A baby walker's handle is a bowed grip, split lengthwise, from which five toys hang. This is the upper half. Datum: the middle of the axis through the handle's ends, with x along it and y toward the bow (mm).

- The lower half is 34 across. Its centre line has corners (±118, 0, R25), (±74, 31, R90) and (0, 37, R400). Its lip is 1.6 high, from 14.8 to 15.8 off the centre line, and ends at x = ±126.8.
- Ends: at x = ±146, in hexagon sockets 35.6 across flats, 10 deep.
- In each end: a nut, 21 across flats, from x = 110.8 to 143.8, which must not turn; its 14 mm screw enters from outside.
- Toy pins, 4 x 28, lie on the joint at (0, 7.7), (±66, 2.1) and (±104, -22.1). Keep the middle 13 free.
- 2.9 mm screws come through the lower half and reach 7.5 past the joint, on the centre line at x = ±28, ±76 and ±102, and 7 below each pin, 11.5 to either side.
- Loads: 120 N at mid-grip; 90 N on any pin.
- 100,000 a year.

The grip has to carry a leaning child and still feel light, so it is a half tube with a 2.2 mm wall, injection moulded in PP. Closed, the two halves act as one tube: 120 N over the 272 mm between sockets gives 120 x 272 / 4 / 1,640 mm³ = 5 MPa. That relies on the screws and the rebated joint keeping the halves from slipping, which needs a test.

The ends become half hexagons, 35 mm across flats, to pass the twist to the sockets. Inside each, two ribs hold the nut's flats and a third stands behind it.

Each toy pin lies in two hollow cheeks, 10 mm wide and 10 mm high. It goes 7.5 mm into each, and the cheek's outer wall shuts it in, so no pull can slide it out. The boss 7 mm beyond the pin ties the cheek to its partner, close to where a toy's pull would part them.

All bosses have 2.2 mm pilot holes and stand along the mould's pull.

The part in FreeCAD (millimetres):

```python
"""Handle upper."""

import math

import FreeCAD as App
import Part
from FreeCAD import Vector

DRAFT = 1.5
CORE_DRAFT = 0.6
WALL = 2.2
LIP_H = 1.6
PLAY = 0.2
PILOT_D = 2.2
BOSS_D = 6.2
SHELL_H = 16
RAIL_Y = 184
UPRIGHT_Y = RAIL_Y - 2 * SHELL_H
HANDLE_D = 34
HEX_AF = 35
HEX_L = 18
BOW = [(118, 0, 25), (74, 31, 90), (0, 37, 400)]  # corners of its centre line, from an end to the middle
SOCKET_DEPTH, HANDLE_SCREWS = 10, (-102, -76, -28, 28, 76, 102)
HANDLE_END = UPRIGHT_Y - SHELL_H + SOCKET_DEPTH
EYES = {-104: 32, -66: 28, 0: 28, 66: 28, 104: 32}  # place: reach
EYE_W, EYE_BAR, EYE_PIN_L = 13, 4, 28  # each bar is an ISO 2338 pin
CHEEK_W, CHEEK_H, CHEEK_SCREW = 10, 10, 7  # a screw so far beyond the pin shuts each cheek
THREAD_D = 14
THREAD_PLAY = 0.3
NUT_AF = 21
NUT_H = 33


def tapered_box(length, width, height, inset_x, inset_y):
    """A box on the XY plane whose sides lean in by the insets at its top."""
    x, y = length / 2, width / 2
    wedge = Part.makeWedge(-x, 0, -y, -y + inset_y, -x + inset_x, x, height, y, y - inset_y, x - inset_x)
    return wedge.rotated(Vector(0, 0, 0), Vector(1, 0, 0), 90)


def oblong(length, width, radius, height, angle):
    """A drafted block with round corners."""
    inset = height * math.tan(math.radians(angle))
    x, y = length / 2 - radius, width / 2 - radius
    parts = [tapered_box(2 * x, width, height, 0, inset)]
    for turn, (i, j) in enumerate([(1, 1), (-1, 1), (-1, -1), (1, -1)]):
        corner = Part.makeCone(radius, radius - inset, height, Vector(0, 0, 0), Vector(0, 0, 1), 90)
        corner = corner.rotated(Vector(0, 0, 0), Vector(0, 0, 1), 90 * turn)
        parts.append(corner.translated(Vector(i * x, j * y, 0)))
    return tapered_box(length, 2 * y, height, inset, 0).multiFuse(parts).removeSplitter()


def post(d, root, tip):
    """A drafted post or core pin, d across at the height root."""
    height = abs(tip - root)
    tip_radius = d / 2 - height * math.tan(math.radians(CORE_DRAFT))
    return Part.makeCone(d / 2, tip_radius, height, Vector(0, 0, root), Vector(0, 0, tip - root))


def with_seats(body, screws, height):
    """A half shell with its screw bosses."""
    places = [Vector(x, y, 0) for x, y in screws]
    bosses = [post(BOSS_D, height - WALL / 2, 0).translated(place) for place in places]
    pilots = [post(PILOT_D, 0, height - WALL + 0.4).translated(place) for place in places]
    return body.multiFuse(bosses).cut(pilots).removeSplitter()


def handle_bends():
    """Start, middle, end and centre of each bend in the handle's centre line."""
    corners = [(-x, y, radius) for x, y, radius in BOW] + BOW[-2::-1]
    points = [Vector(x, y, 0) for x, y in [(-HANDLE_END, 0), *[c[:2] for c in corners], (HANDLE_END, 0)]]
    bends = []
    for before, corner, after, (_, _, radius) in zip(points, points[1:], points[2:], corners):
        back, ahead = (before - corner).normalize(), (after - corner).normalize()
        inward = (back + ahead).normalize()
        half_angle = back.getAngle(ahead) / 2
        reach = radius / math.tan(half_angle)
        centre = corner + inward * (radius / math.sin(half_angle))
        bends.append((corner + back * reach, centre - inward * radius, corner + ahead * reach, centre))
    return bends


BENDS = handle_bends()


def handle_path(end):
    edges = []
    last = Vector(-end, 0, 0)
    for start, middle, stop, _ in BENDS:
        edges.append(Part.makeLine(last, start))
        edges.append(Part.Arc(start, middle, stop).toShape())
        last = stop
    edges.append(Part.makeLine(last, Vector(end, 0, 0)))
    return Part.Wire(edges)


def sweep(profile, end):
    """A solid with this profile along the handle's centre line."""
    return handle_path(end).makePipeShell([profile], True, False, 1)


def outline(x, points):
    """A closed polygon across the X axis."""
    return Part.makePolygon([Vector(x, y, z) for y, z in points + points[:1]])


def bow(x):
    """How far the handle's centre line stands off the axis through its ends."""
    x = -abs(x)  # both halves are alike
    last = Vector(-HANDLE_END, 0, 0)
    for start, middle, stop, centre in BENDS:
        if x < start.x:
            return last.y + (start.y - last.y) * (x - last.x) / (start.x - last.x)
        if x <= stop.x:
            rise = math.sqrt((middle - centre).Length ** 2 - (x - centre.x) ** 2)
            return centre.y + math.copysign(rise, middle.y - centre.y)
        last = stop


EYE_BARS = [(x, bow(x) - reach) for x, reach in EYES.items()]
HANDLE_BOSSES = [(x, bow(x)) for x in HANDLE_SCREWS]
CHEEK_BOSSES = [(x + side * (EYE_W + CHEEK_W) / 2, y - CHEEK_SCREW) for x, y in EYE_BARS for side in (-1, 1)]


def handle_body(inset):
    """Half of the bowed grip with its hexagon ends; with an inset, the room in it."""
    end = HANDLE_END - HEX_L + 4
    width = HEX_AF - 2 * inset
    roof = Part.Face(
        outline(-HANDLE_END, [(-width, 0), (width, 0), (0, width * math.tan(math.radians(30)))])
    ).extrude(Vector(2 * HANDLE_END, 0, 0))
    radius = HANDLE_D / 2 - inset
    right, top, left = Vector(-end, radius, 0), Vector(-end, 0, radius), Vector(-end, -radius, 0)
    grip = sweep(Part.Wire([Part.Arc(right, top, left).toShape(), Part.makeLine(left, right)]), end)
    lean = HEX_AF * math.tan(math.radians(CORE_DRAFT))
    hexagons = []
    for side in (-1, 1):
        block = tapered_box(HEX_L - 2 * inset, width, HEX_AF, lean, lean)
        hexagons.append(block.translated(Vector(side * (HANDLE_END - HEX_L / 2), 0, 0)).common(roof))
    return grip.multiFuse(hexagons).removeSplitter()


def cheek(x, tip, width, radius, height, angle):
    """A drafted block from the handle's centre line out to the tip."""
    block = oblong(width, bow(x) - tip, radius, height, angle)
    return block.translated(Vector(x, (bow(x) + tip) / 2, 0))


def cheek_hollows(seat_d):
    """The room in each cheek, from its screw's seat to the grip's wall."""
    hollows = [
        cheek(x, y + seat_d / 2 + 0.1, CHEEK_W - 2 * WALL, 0.5, CHEEK_H - WALL, CORE_DRAFT)
        for x, y in CHEEK_BOSSES
    ]
    top = HANDLE_D / 2 + 0.2
    bottom = top - CHEEK_H * math.tan(math.radians(CORE_DRAFT))
    grip = sweep(
        outline(-HANDLE_END, [(-bottom, 0), (bottom, 0), (top, CHEEK_H), (-top, CHEEK_H)]), HANDLE_END
    )
    return [hollow.cut(grip) for hollow in hollows]


nut_end, lip_end, inside = HANDLE_END - WALL - NUT_H, HANDLE_END - HEX_L - 1, HANDLE_D / 2 - WALL

ribs = []  # two hold the nut's flats, the third stands behind it
rib_h = HEX_AF / 2 + WALL
rib_lean = rib_h * math.tan(math.radians(CORE_DRAFT))
for x in (nut_end + NUT_H - 6, nut_end + 8, nut_end - 1.2):
    for side in (-1, 1):
        rib = tapered_box(1.8, 2 * HEX_AF, rib_h, rib_lean, rib_lean)
        rib = rib.rotated(Vector(0, 0, 0), Vector(1, 0, 0), 180)
        ribs.append(rib.translated(Vector(side * x, 0, rib_h)))
ribs = Part.makeCompound(ribs).common(handle_body(WALL / 2))
nut_radius = (NUT_AF + 2 * PLAY) / math.cos(math.radians(30)) / 2
nut_corners = [
    (nut_radius * math.cos(math.radians(a)), nut_radius * math.sin(math.radians(a))) for a in range(0, 360, 60)
]
for side in (-1, 1):
    nut = Part.Face(outline(side * nut_end, nut_corners)).extrude(Vector(side * NUT_H, 0, 0))
    ribs = ribs.cut(nut)

cheeks = []
for x, y in CHEEK_BOSSES:  # each eye is a pin, shut in between the shells in two hollow, screwed cheeks
    block = cheek(x, y - CHEEK_W / 2, CHEEK_W, 4.5, CHEEK_H, DRAFT)
    top_face = max(block.Faces, key=lambda face: face.CenterOfMass.z)
    cheeks.append(block.makeFillet(1.2, top_face.Edges))
half = Part.makeCompound(cheeks).cut(cheek_hollows(BOSS_D))
for x, y in EYE_BARS:
    pin_l = EYE_PIN_L + PLAY
    half = half.cut(
        Part.makeCylinder(EYE_BAR / 2 + 0.05, pin_l, Vector(x + pin_l / 2, y, 0), Vector(-1, 0, 0))
    )
half = half.fuse(handle_body(0)).cut(handle_body(WALL)).fuse(ribs).removeSplitter()
for side in (-1, 1):
    thread_x = side * (HANDLE_END - HEX_L / 2) + HEX_L / 2 + 1
    half = half.cut(
        Part.makeCylinder(THREAD_D / 2 + THREAD_PLAY, HEX_L + 2, Vector(thread_x, 0, 0), Vector(-1, 0, 0))
    )
lip_y, lip_z = inside + 1 + PLAY, LIP_H + PLAY
half = half.cut(
    sweep(outline(-lip_end, [(-lip_y, -lip_z), (lip_y, -lip_z), (lip_y, lip_z), (-lip_y, lip_z)]), lip_end)
)

result = with_seats(with_seats(half, CHEEK_BOSSES, CHEEK_H), HANDLE_BOSSES, HANDLE_D / 2)
Part.show(result)
```
